- The owner turns this on top of a robotic mower to set the cutting height: four positions, 45 degrees apart.
- Datum: turning axis and the top face of the stem below; z up, in mm.
- Stem: two collars stand on it, 10.5 either side of the axis, bore 8.6, 3 high. A 4.2 mm thread-forming screw comes up through each and ends at z 12.4.
- Deck: a round seat 63 across at z 7, with a 41 hole in its middle for the stem. Ticks at radius 33 to 36.5 mark the four heights, so the setting must be readable against them.
- Torque: up to 4 Nm by hand, perhaps in gloves.
- Room: up to z 35.
- Outdoors all season, sun and hose.
- 20,000 a year.

Four newton-metres by a gloved hand calls for a bar to grip, not a knurled edge. A bar about 51 mm long stands across a 60 mm disc and narrows from 15 mm wide at its foot to 12 mm at the top, z 28. The disc fills the deck's seat and runs 0.3 mm above it.

It is moulded in ASA, which keeps its colour in the sun, as a hollow shell of 2.4 mm, 2.7 in the bar's flanks and 3 at its ends, so that the bar doesn't sink. Inside corners behind the visible faces get only 0.65 mm radius for the same reason.

Two bosses reach down into the stem's collars with 0.2 mm play. The collars take the torque, 4,000 / 21 = 190 N on each boss, and the screws only clamp. A 2 mm rib across each boss braces it just above its collar. The pilot holes end inside the knob, so no screw shows. A groove 0.4 mm deep at one end of the bar is the pointer.

The part in CadQuery (millimetres):

```python
"""Knob. Here z is counted from the lawn: the stem's top face, the brief's z 0, lies at 198."""

import math
import cadquery as cq

SKIN_ROOT = 0.65  # behind a face that shows, a quarter of the wall, so that the face doesn't sink
LARGE = (3.3, 8.4, 4.5)
POINTER = (11, 18, -0.5, 0.5)
TICK_DEPTH = 0.4
KNOB_D = 60
KNOB_Z = 205.3
KNOB_TOP = 226
KNOB_SCREW_Y, STEM_TOP, KNOB_COLLAR = 10.5, 198, (8.6, 11.8, 3)  # two collars on the stem take the knob's bosses


def tan(degrees):
    return math.tan(math.radians(degrees))


def rounded(length, width, r):
    """A rectangle with its corner radius."""
    return cq.Sketch().rect(length, width).vertices().fillet(r)


def turned(*profile):
    """A profile (radius, z), revolved."""
    return cq.Workplane("XZ").polyline(profile).close().revolve(360, (0, 0, 0), (0, 1, 0))


def boss(x, y, tip, root, screw):
    """A screw boss that widens from its tip to its root."""
    r = screw[1] / 2
    return turned((0, tip), (r, tip), (r + (root - tip) * tan(0.6), root), (0, root)).translate((x, y, 0))


def pilot(x, y, mouth, end, screw):
    """A cored pilot hole with its lead-in."""
    r, lead = screw[0] / 2, 0.5
    return turned(
        (0, mouth), (r + 0.5, mouth), (r + 0.05, mouth + lead), (r + 0.05 - (end - mouth) * tan(0.55), end), (0, end)
    ).translate((x, y, 0))


def rib(y, length, root, tip, thick=2):
    """A straight rib along x, narrowing by the draft from its root to its tip."""
    inset = (root - tip) * tan(0.55)
    return (
        cq.Workplane("XY", origin=(0, y, tip))
        .rect(length - 2 * inset, thick - 2 * inset)
        .workplane(offset=root - tip)
        .rect(length, thick)
        .loft(ruled=True)
    )


def knob_form(wall=0):
    foot = rounded(54 - 2 * wall, 17 - 2 * wall, 4 - wall)
    top = rounded(42 - 2 * wall, 12 - 2 * wall, max(3, wall + 0.9) - wall)
    grip = (
        cq.Workplane("XY", origin=(0, 0, 208 - wall))
        .placeSketch(foot, top.moved(cq.Location((0, 0, KNOB_TOP - 208))))
        .loft(ruled=True)
    )
    return turned(
        (0, KNOB_Z - wall),
        (KNOB_D / 2 - wall, KNOB_Z - wall),
        (KNOB_D / 2 - 0.3 - wall, 210.5 - wall * 0.5),
        (KNOB_D / 2 - 2.5 - wall * 0.5, 212.5 - wall),
        (0, 214 - wall),
    ).union(grip)


knob = knob_form().faces(">Z").edges().fillet(1.5)
knob = knob.cut(knob_form(2.4).faces(">Z").edges().fillet(SKIN_ROOT))

x0, x1, y0, y1 = POINTER
knob = knob.cut(
    cq.Workplane("XY", origin=(x0, y0, KNOB_TOP - TICK_DEPTH)).box(x1 - x0, y1 - y0, TICK_DEPTH + 1, centered=False)
)

for y in (-KNOB_SCREW_Y, KNOB_SCREW_Y):  # ribs brace the bosses against the hand's torque
    knob = knob.union(boss(0, y, STEM_TOP, 212.3, LARGE)).union(rib(y, 24, 212.2, STEM_TOP + KNOB_COLLAR[2] + 0.3))
    # the hollows between boss, rib and ceiling, without those across the ends of the rib
    knob = knob.edges(cq.selectors.BoxSelector((-11, y - 4.5, 202), (11, y + 4.5, 212))).fillet(SKIN_ROOT)
    knob = knob.cut(pilot(0, y, STEM_TOP, 211.3, LARGE))

result = knob
```
